A drone's electronics sit in a plastic tub under a screwed-on cover. This part keeps rain and spray out of the joint between them.

- Seam outline, from the hub's centre, x lengthwise: (-148, ±54), (-77, ±125), (-13, ±113), (76, ±126), (151, ±51) mm, with corners of about 6 mm radius.
- The cover's edge is 2 mm wide and the tub's rim about 2.5 mm, flush outside.
- The cover's edge lies at z = 25; forward of x = -123 it slopes down to z = 5 at x = -145.
- Eight M2.5 screws close the cover onto hard stops, leaving a 2.4 mm gap.
- The cover comes off for service, and the seal must stay in place on the tub.
- Outdoor use, sun and farm chemicals.
- 2,000 a year.

The hard stops fix the gap at 2.4 mm, so the free thickness sets the squeeze. At 3 mm it is pressed by a fifth. The cover bears on a strip 1.5 mm wide and about 930 mm long. With soft silicone of 30 Shore A, about 1 MPa stiff, that takes 1,400 mm² x 0.2 MPa = 280 N, or 35 N a screw, which thin plastic can bear.

The band is 3.7 mm wide and starts 0.5 mm inside the outer faces, so it has room to bulge. A lip 1.2 mm thick hangs 3 mm down inside the tub's rim and keeps the gasket from sliding sideways while the cover is off. It has up to 0.5 mm of play to the rim and doesn't grip it, so with the lip alone a cover that sticks, or a tub turned over, would take the gasket off. The band's underside is therefore bonded to the cleaned rim with a thin film of neutral-cure silicone adhesive, which cures before the cover first goes on. The bond is 2 mm wide all round, while the cover only presses on its strip of 1.5 mm. Even a film 0.1 mm thick would raise the squeeze only to 0.7 mm and the load to 41 N a screw, which the plastic still bears.

The band follows the seam down the nose as one closed ring, with no joint to leak. It is compression moulded, with the mould parting along the same stepped line.

The part in FreeCAD (millimetres):

```python
"""Gasket."""

import math

import FreeCAD as App
import Part
from FreeCAD import Vector

HUB_SIDE = ((-148, 54), (-77, 125), (-13, 113), (76, 126), (151, 51))  # nose to tail
HUB_CORNER = 6
SEAM_Z, NOSE_SEAM_Z, NOSE_SEAM_X = 25, 5, (-145, -123)
SEAM_GAP = 2.4  # the black gasket fills it
TUB_WALL = 2.5
GASKET_T, GASKET_LIP = 3, 3  # 30 Shore A, squeezed by a fifth when the cover meets its hard stops


def both_sides(side):
    """A closed outline, anticlockwise, from the half of it that has y > 0."""
    return [(x, -y) for x, y in side] + list(side[::-1])


def drawn_in(corners, inset):
    """The corners of an anticlockwise outline, with each side moved in by inset."""
    ring, out = [Vector(x, y, 0) for x, y in corners], []
    for before, here, after in zip(ring[-1:] + ring, ring, ring[1:] + ring[:1]):
        a, b = (Vector(0, 0, 1).cross(way.normalize()) for way in (here - before, after - here))
        moved = here + (a + b) * (inset / (1 + a.dot(b)))
        out.append((moved.x, moved.y))
    return out


def hub_outline(z, inset, corner):
    ring = [Vector(x, y, z) for x, y in drawn_in(both_sides(HUB_SIDE), inset)]
    arcs = []
    for before, here, after in zip(ring[-1:] + ring, ring, ring[1:] + ring[:1]):
        a, b = (before - here).normalize(), (after - here).normalize()
        half = a.getAngle(b) / 2
        reach = corner / math.tan(half)
        middle = here + (a + b).normalize() * (corner / math.sin(half) - corner)
        arcs.append((here + a * reach, middle, here + b * reach))
    edges = []
    for arc, following in zip(arcs, arcs[1:] + arcs[:1]):
        edges.append(Part.Arc(*arc).toShape())
        edges.append(Part.LineSegment(arc[2], following[0]).toShape())
    return Part.Face(Part.Wire(edges))


def under_seam(lift=0.0, reach=220):
    """All that lies below the seam, which dips at the nose."""
    side = [(-reach, -reach), (reach, -reach), (reach, SEAM_Z + lift), (NOSE_SEAM_X[1], SEAM_Z + lift),
            (NOSE_SEAM_X[0], NOSE_SEAM_Z + lift), (-reach, NOSE_SEAM_Z + lift)]
    points = [Vector(x, -reach, z) for x, z in side]
    below = Part.Face(Part.makePolygon(points + points[:1])).extrude(Vector(0, 2 * reach, 0))
    bend = [e for e in below.Edges if abs(e.CenterOfMass.x - NOSE_SEAM_X[1]) < 0.1]
    return below.makeFillet(10, bend)


# its underside is bonded to the tub's rim; the lip only keeps it from sliding sideways
up = Vector(0, 0, 50)
gasket = hub_outline(-10, 0.5, HUB_CORNER).extrude(up)
gasket = gasket.cut(under_seam(-SEAM_GAP))
lip = hub_outline(-10, TUB_WALL + 0.5, HUB_CORNER - 2).extrude(up)
lip = lip.cut(under_seam(-SEAM_GAP - GASKET_LIP))
gasket = gasket.fuse(lip).removeSplitter()
gasket = gasket.common(under_seam(GASKET_T - SEAM_GAP))
gasket = gasket.cut(hub_outline(-10, TUB_WALL + 1.7, HUB_CORNER - 3).extrude(up))

result = gasket.removeSplitter()
Part.show(result)
```
